- Job: close the oil chamber over a reducer in a robot's wrist, and give access for filling it.
- Datum: the outer face of the reducer's flange, measured outward.
- The flange is 200 mm across, with twelve 9 mm holes on a 180 circle. The M8 screws that hold the reducer, grade 10.9 and tightened to full torque, pass through this part as well.
- A spigot of 160 mm diameter stands 6 mm high on the flange and carries an O-ring.
- Screw heads inside turn with the reducer. They reach 14 mm out, within a radius of 62 mm.
- Oil plug: M16 x 1.5, 10 mm of thread, on the axis.
- Every gram here loads the arm at full reach.
- Dust and hosed water outside, gear oil inside. Yearly need: 1,500.

Everything about this cover is round and it should be light, so I turn it from aluminium 6061-T6 and paint the outside.

A flange of 200 x 8 mm matches the reducer's, with twelve 9 mm holes. Inside it, a 160 mm bore, 7 mm deep, slides over the 6 mm spigot. The spigot centres the cap and its O-ring seals in the bore, while the flange faces still meet. A small chamfer leads the ring in.

The flange is too soft for bare screw heads. Fully tightened, each M8 would press with about 25 kN on 69 mm², which is 360 MPa. 6061-T6 yields at 275 MPa, so the heads would sink in and the reducer's screws lose their grip. So each hole has a 16 mm spotface, level with the flange, 1 mm into the wall beside it and kept free of paint. It takes a hardened washer of 15 mm, which brings the pressure down to 220 MPa.

Behind that the hollow narrows to 152 mm and goes 21 mm deep. The turning screw heads keep 14 mm at the side and 7 mm above.

The cap stands 33 mm high at the middle, which leaves a roof of 12 mm. That is enough for the plug's 10 mm of thread, tapped right through on the axis. The plug needs the thickness no further out than a radius of 16 mm, so the top steps down there, to a roof of 5 to 6 mm. The side wall round the hollow is at least 6 mm thick. So the cap weighs 0.66 kg. With the step at a radius of 60 mm and a hollow of only 136 mm it would weigh 1.0 kg, and a third of that would do nothing.

The part in CadQuery (millimetres):

```python
"""A5 cap."""

import cadquery as cq

LEAD = 0.5  # lead-in chamfer
CLEAR = 9
OD, PILOT = 200, 160
CASE_CIRCLE, CASE_BOLTS, CASE_FIRST = 180, 12, 15
PLUG_M = 16  # DIN 908 oil plug
CAP_FLANGE = 8

CAP_R = PILOT / 2
profile = [
    (OD / 2 - LEAD, 0),
    (OD / 2, LEAD),
    (OD / 2, CAP_FLANGE - LEAD),
    (OD / 2 - LEAD, CAP_FLANGE),
    (CAP_R + 3, CAP_FLANGE),
    (CAP_R + 2, 26),
    (20, 27),
    (16, 33),
    (0, 33),
    (0, 21),
    (CAP_R - 4, 21),
    (CAP_R - 4, 7),
    (CAP_R, 7),
    (CAP_R, LEAD),
    (CAP_R + LEAD, 0),
]

cap = (
    cq.Workplane("XZ")
    .polyline(profile)
    .close()
    .revolve(360, (0, 0, 0), (0, 1, 0))
    .edges(cq.selectors.NearestToPointSelector((0, 0, 26)))
    .fillet(5)
    .edges(">Z")
    .fillet(4)
)

flange_top = cq.Workplane("XY", origin=(0, 0, CAP_FLANGE))
boss_top = cq.Workplane("XY", origin=(0, 0, 33))

result = (
    cap
    # for hardened washers of 15; kept free of paint
    .copyWorkplane(flange_top)
    .polarArray(CASE_CIRCLE / 2, CASE_FIRST, 360, CASE_BOLTS)
    .circle(16 / 2)
    .cutBlind(20)
    .copyWorkplane(flange_top)
    .polarArray(CASE_CIRCLE / 2, CASE_FIRST, 360, CASE_BOLTS)
    .circle(CLEAR / 2)
    .cutBlind(-(CAP_FLANGE + 1))
    .copyWorkplane(boss_top)
    .circle(PLUG_M / 2)
    .cutBlind(-16)
)
```
